This cover is the front bumper of a round indoor robot of 45 kg. It must slide 8 mm rearward when touched and spring back. Sizes are from the floor and the robot's upright axis.
- Guides: a 3.4 mm gap above the deck (top at 217 mm), with four 9 mm pillars at radius 196 mm, 22° and 66° to either side of straight ahead.
- A 7.1 mm pin at height 170 ends 222 mm ahead, inside a 9.5 mm coil spring. Its steel bracket, 202 mm ahead, takes the end stop.
- Rubber buffers (height 148, 20 mm either side) end 232 mm ahead. Switch plungers (height 190, 19 mm either side) end at 234.5 mm.
- Sensors look out at height 81 (10 mm round, ending 226 mm ahead) and 115 (28 x 9 mm, ending 230 mm ahead).
- The fixed rear skirt starts 2 mm ahead of the axis, its flanks 237.5 mm out at height 160. Vents 16 x 78 mm at height 141 lie flush in them and stay visible.
- Blow: about 400 N. Number: 3,000 a year.

The skirt has to be a smooth cover, a slide and a stop in one, so I mould it in ABS with a 3 mm wall.

Four forks at the top edge slide between deck and ring. Their slots narrow to 9.8 mm at the closed end and leave 2 mm spare beyond the 8 mm stroke. Each fork face tapers by 0.55° so that it leaves the mould.

At the pin, a sunk well ends in a 3 mm floor with a 7.7 mm hole. A washer screwed to the pin holds the skirt without clamping it. Behind that floor a collar surrounds the spring and lands on the steel bracket after 8 mm, before the forks reach the pillars.

Along both flanks the last 20 mm is thinned to 2 mm or a little less. That leaves about 0.5 mm over the rear skirt's flats and lets the edge pass across the vents. Half slots in these edges keep the vents in view.

CAD program (FreeCAD, mm):

```python
"""Front skirt."""

import math
import FreeCAD as App
import Part
from FreeCAD import Vector

WALL = 3
SEAM = 0.4  # gap between neighbouring covers
DRAFT, SKIRT_DRAFT, FORK_DRAFT = 1, 1.5, 0.55
ROOT_R = WALL / 2  # inside corners of the mouldings
FAR = 300  # beyond the skin on every side
SKIRT_Z0, SKIRT_Z1 = 28.5, 220
SKIRT_LINE = [(219, 18), (234, 80), (240, 160), (234.5, 230)]  # radius, height
FLANK_LIP, FLANK_DRAFT = 2, 0.8  # the front skirt's thinned edges slide over flats on the rear skirt
SPLIT_Y = 2
VENT_W, VENT_L, VENT_Z = 16, 78, 141
SKIRT_SCREW_Z, RANGER_Z, SONAR_Z = 170, 115, 81  # the three openings in the skirt's front
SONAR_D, RANGER_W, RANGER_H = 10, 28, 9
DECK_Z, DECK_T, DECK_R = 213, 4, 206
DECK_TOP = DECK_Z + DECK_T
SHEET = 2  # thickness of the steel bracket that bears the pin
NOSE_Y = -202
SONAR_L = 24
LUG_R, LUG_W, LUG_ANGLES, FOOT_D = 196, 20, (-66, -22, 22, 66), 9
THIN = 2.5
SKIRT_TRAVEL, SKIRT_PIN, SKIRT_PIN_L, FORK_SPARE = 8, 7.1, 22, 2
SPRING_D = 9.5
SPRING_L = SKIRT_PIN_L - SHEET - WALL
WASHER_M4 = (12, 4.3, 1)
X, Y, Z = Vector(1, 0, 0), Vector(0, 1, 0), Vector(0, 0, 1)
FRONT = Vector(0, -1, 0)


def tan(degrees):
    return math.tan(math.radians(degrees))


LUGS = [App.Rotation(Z, angle).multVec(Vector(0, -LUG_R, DECK_TOP)) for angle in LUG_ANGLES]
SONAR = Vector(0, NOSE_Y, SONAR_Z)
SPRING_SEAT = Vector(0, NOSE_Y, SKIRT_SCREW_Z)
FRONT_SKIRT_WELLS = [(SPRING_SEAT + FRONT * SPRING_L, WASHER_M4[0] + 0.8, SKIRT_PIN + 0.6),  # the screw clamps the washer to the pin, not to the skirt
                     (SONAR + FRONT * (SONAR_L - 1), SONAR_D + 1.4, SONAR_D + 1)]  # a sleeve that slides over the sonar's snout


def drill(shape, at, d, reach=8):
    """A hole along y, reach to either side of a place."""
    return shape.cut(Part.makeCylinder(d / 2, 2 * reach, at - FRONT * reach, FRONT))


def taper(at, d, length, angle=DRAFT):
    """A drafted pin that stands on a place and widens towards the front."""
    return Part.makeCone(d / 2, d / 2 + length * tan(angle), length, at, FRONT)


def spline(points):
    curve = Part.BSplineCurve()
    curve.interpolate(points)
    return curve.toShape()


def prism(points, run):
    """A closed polygon, extruded."""
    return Part.Face(Part.makePolygon([*points, points[0]])).extrude(run)


def skirt_form(inset=0):
    out = App.Rotation(Z, 45).multVec(X)
    line = [out * (r - inset) + Z * z for r, z in SKIRT_LINE]
    rest = Part.makePolygon([line[-1], Vector(0, 0, line[-1].z), Vector(0, 0, line[0].z), line[0]])
    return Part.Face(Part.Wire([spline(line), *rest.Edges])).revolve(Vector(0, 0, 0), Z, 360)


def flank_form(inset, y0, y1):
    """The skirt's section at its seam, run out along y and narrowing both ways by its draft."""
    sections = []
    for y in (y0, 0, y1):
        line = [(r - inset - abs(y) * tan(FLANK_DRAFT), z) for r, z in SKIRT_LINE]
        right = [Vector(r, y, z) for r, z in line]
        left = [Vector(-r, y, z) for r, z in line]
        sections.append(Part.Wire([spline(right),
                                   Part.LineSegment(right[-1], left[-1]).toShape(),
                                   spline(left),
                                   Part.LineSegment(left[0], right[0]).toShape()]))
    return Part.makeLoft(sections, True, True)


def slot_hole(at, along, across, length, width, run):
    """A slot with round ends, centred on a place and extruded."""
    a, b, end = along * ((length - width) / 2), across * (width / 2), along * (length / 2)
    edges = [Part.LineSegment(at - a + b, at + a + b),
             Part.Arc(at + a + b, at + end, at + a - b),
             Part.LineSegment(at + a - b, at - a - b),
             Part.Arc(at - a - b, at - end, at - a + b)]
    return Part.Face(Part.Wire([e.toShape() for e in edges])).extrude(run)


def front_cover():
    """The front half of the skin, WALL thick."""
    room = Part.makeBox(2 * FAR, FAR + SPLIT_Y - SEAM, SKIRT_Z1 - SKIRT_Z0, Vector(-FAR, -FAR, SKIRT_Z0))
    return skirt_form().common(room).cut(skirt_form(WALL))


def sink_wells(cover, wells, draft):
    """Cups that reach in from the skin to a seat on the frame, rounded at the root."""
    for at, bore, hole in wells:
        cover = cover.fuse(taper(at, bore + 2 * THIN, 60, draft).common(skirt_form(WALL / 3)))
        # the root lies on the inside of the skin, clear of the cup's end
        near = App.BoundBox(-bore, -FAR, at.z - bore, bore, at.y - 1, at.z + bore)
        cover = cover.makeFillet(ROOT_R, [e for e in cover.Edges if near.isInside(e.BoundBox)])
        cover = cover.cut(taper(at + FRONT * WALL, bore, 60, draft))
        cover = drill(cover, at, hole, WALL + 1)
    return cover


def both_sides(half):
    """An outline from its right half."""
    return [*half, *((-x, y) for x, y in half[::-1])]


def fork(at):
    """A fork that slides in between the deck and the ring above it; both its faces have draft."""
    x, y, z = at
    gap, run = FOOT_D / 2 + SEAM, SKIRT_TRAVEL + FORK_SPARE
    slot = [(gap, 0), (gap + (run + 2) * tan(DRAFT), run + 2), (gap + 1.5, run + LUG_W)]
    root, seat = [-math.sqrt(r**2 - (abs(x) - LUG_W / 2) ** 2) for r in (SKIRT_LINE[2][0], DECK_R)]
    low, height = z - 2 * WALL, Z * (4 * WALL)

    tip, wide, long = y + LUG_W / 2, (LUG_W + 8) / 2, 130
    outline = both_sides([(wide, tip - long), (wide - long * tan(2 * DRAFT), tip)])
    lug = prism([Vector(x + u, v, low) for u, v in outline], height)

    points = [Vector(x + u, y - run + v, low) for u, v in both_sides(slot)]
    bottom = Part.Arc(points[-1], Vector(x, y - run - gap, low), points[0]).toShape()
    lug = lug.cut(Part.Face(Part.Wire([bottom, *Part.makePolygon(points).Edges])).extrude(height))

    # the upright edges at the tips
    lug = lug.makeFillet(1.5, [e for e in lug.Edges
                               if abs(e.CenterOfMass.y - tip) < 0.01 and abs(e.CenterOfMass.z - z) < 0.01])

    def under(v):
        return Vector(-FAR, v, z + (v - seat + run / 2) * tan(FORK_DRAFT))

    def over(v):
        return Vector(-FAR, v, SKIRT_Z1 - (v - root) * tan(FORK_DRAFT))

    inner = y + LUG_W
    wedge = prism([under(-FAR), under(inner), over(inner), over(-FAR)], X * (2 * FAR))
    return lug.common(wedge).common(skirt_form(WALL / 2))


skirt = front_cover()
for at in LUGS:
    skirt = skirt.fuse(fork(at))
skirt = sink_wells(skirt, FRONT_SKIRT_WELLS, SKIRT_DRAFT)

collar, length = SPRING_SEAT + FRONT * SKIRT_TRAVEL, SPRING_L - SKIRT_TRAVEL  # round the spring
tube = taper(collar, SPRING_D + 1.5 + 2 * THIN, length).cut(taper(collar, SPRING_D + 1.5, length, -DRAFT))
skirt = skirt.fuse(tube)

skirt = skirt.cut(flank_form(FLANK_LIP, -VENT_W / 2 - SKIRT_TRAVEL - FORK_SPARE, FAR))
skirt = skirt.cut(slot_hole(Vector(-FAR, 0, VENT_Z), Z, Y, VENT_L + 2 * SEAM, VENT_W + 2 * SEAM, X * (2 * FAR)))
skirt = skirt.cut(slot_hole(Vector(0, 0, RANGER_Z), X, Z, RANGER_W + 1.5, RANGER_H + 1.5, FRONT * FAR))

result = skirt.removeSplitter()
Part.show(result)
```
